We need a cap that hides the screws in the middle of a mower's drive wheel, and that an owner can lever off with a screwdriver and push back on. It sits in a round pocket of the wheel's trim, 64.8 mm across and 7.5 mm deep. From the pocket's floor rise three hooks, each 24 degrees long. Their backs stand at 29.9 mm radius, their barbs reach 30.5 mm at 3.5 mm height, and they end at 5.6 mm. Screw heads up to 3 mm high lie inside them. Between two hooks a notch in the pocket's wall, 5 mm wide and reaching 1 mm below the floor, lets a screwdriver in under the cap's rim. Mud, sun and kerbs are normal. Two a mower make 16,000 a year.

Snapping on and off many times calls for a plastic that stretches and recovers, so the cap is moulded in polypropylene. At 63.4 mm across it leaves 0.7 mm all round in the pocket, which the snap needs.

A bead inside the rim, at 30.2 mm radius, catches 0.3 mm under the barbs. To pass them the rim stretches by 0.3 in 30.2, or 1 per cent. Its lower edge then moves out by at least 0.3 mm, and by up to 0.3 x 6.3 / 3.35 = 0.56 mm if the rim tilts about its root at the face, so it stays clear of the pocket's wall. A cap of 64 mm with a catch of 0.5 would jam: its edge would have to move out by 0.5 to 0.9 mm, and would meet the wall after 0.4. The smaller catch holds less hard, but it has only 7 g to hold. The bead's upper side is a ramp, so a screwdriver's lift lets it go instead of tearing it. The bead runs all round, so the cap fits in any position.

The bead is also an undercut in the mould, but at 0.4 in 30.2, or 1.3 per cent, it strips off the core and no slide is needed. The rim is 1.1 mm thick to stay supple. The face is 2 mm thick and slightly domed.

The model, in build123d:

```python
"""Hub cap. The bead inside its rim snaps 0.3 under the trim's hooks, and lets go over a ramp when it is levered.
z runs outward along the axle from the mower's middle; the pocket's floor is TRIM_FLOOR, at z = 226.5."""

import math
from build123d import *

COVER_WALL = 2.5
WHEEL_FACE = 224
HUB_CAP_D = 63.4  # leaves 0.7 all round in the trim's pocket, as the rim's edge moves out by up to 0.56 to snap
HUB_CAP_X = 235
TRIM_FLOOR = WHEEL_FACE + COVER_WALL
BEAD_R = 30.2
BEAD = 0.4


def legs(points, k):
    """The directions into and out of the corner k."""
    return (points[k] - points[k - 1]).normalized(), (points[(k + 1) % len(points)] - points[k]).normalized()


def grown(corners, grow):
    """The corners moved outward by grow, as (u, v, radius)."""
    points = [Vector(*c[:2]) for c in corners]
    sense = math.copysign(1, sum(p.cross(q).Z for p, q in zip(points, points[1:] + points[:1])))
    moved = []
    for k, corner in enumerate(corners):
        into, out = legs(points, k)
        tip = points[k] + (into + out).cross(Vector(0, 0, sense)) * (grow / (1 + into.dot(out)))
        rounded = len(corner) > 2 and corner[2]
        moved.append((tip.X, tip.Y, max(corner[2] + grow * math.copysign(1, sense * into.cross(out).Z), 0.3) if rounded else 0))
    return moved


def outline(corners, plane=Plane.XY, grow=0):
    """A sketch through the corners, rounded by their radii and moved outward by grow."""
    corners = grown(corners, grow)
    points = [Vector(u, v) for u, v, _ in corners]
    bends = []
    for k, (tip, (_, _, radius)) in enumerate(zip(points, corners)):
        into, out = legs(points, k)
        half = math.radians(into.get_angle(out)) / 2
        bends.append((tip - into * radius * math.tan(half), tip + (out - into).normalized() * radius * (1 / math.cos(half) - 1), tip + out * radius * math.tan(half)) if radius else (tip,))
    edges = []
    for bend, following in zip(bends, bends[1:] + bends[:1]):
        if len(bend) > 1:
            edges.append(Edge.make_three_point_arc(*bend))
        edges.append(Edge.make_line(bend[-1], following[0]))
    return plane * Face(Wire(edges))


def revolved(profile, mode=Mode.ADD):
    """A profile of (radius, z), turned about the z axis."""
    return revolve(outline(profile, Plane.XZ), Axis.Z, mode=mode)


rim, inside = HUB_CAP_D / 2, BEAD_R + BEAD
with BuildPart() as cap:
    revolved([(0, HUB_CAP_X + 1), (12, HUB_CAP_X + 1, 60), (rim - 0.1, HUB_CAP_X - 0.2, 1.5), (rim, TRIM_FLOOR), (inside + 0.1, TRIM_FLOOR), (BEAD_R, TRIM_FLOOR + 1.9), (BEAD_R, TRIM_FLOOR + 2.95),
              (inside, TRIM_FLOOR + 3.45), (inside - 0.1, HUB_CAP_X - 2.2), (12, HUB_CAP_X - 1), (0, HUB_CAP_X - 1)])

result = cap.part
```
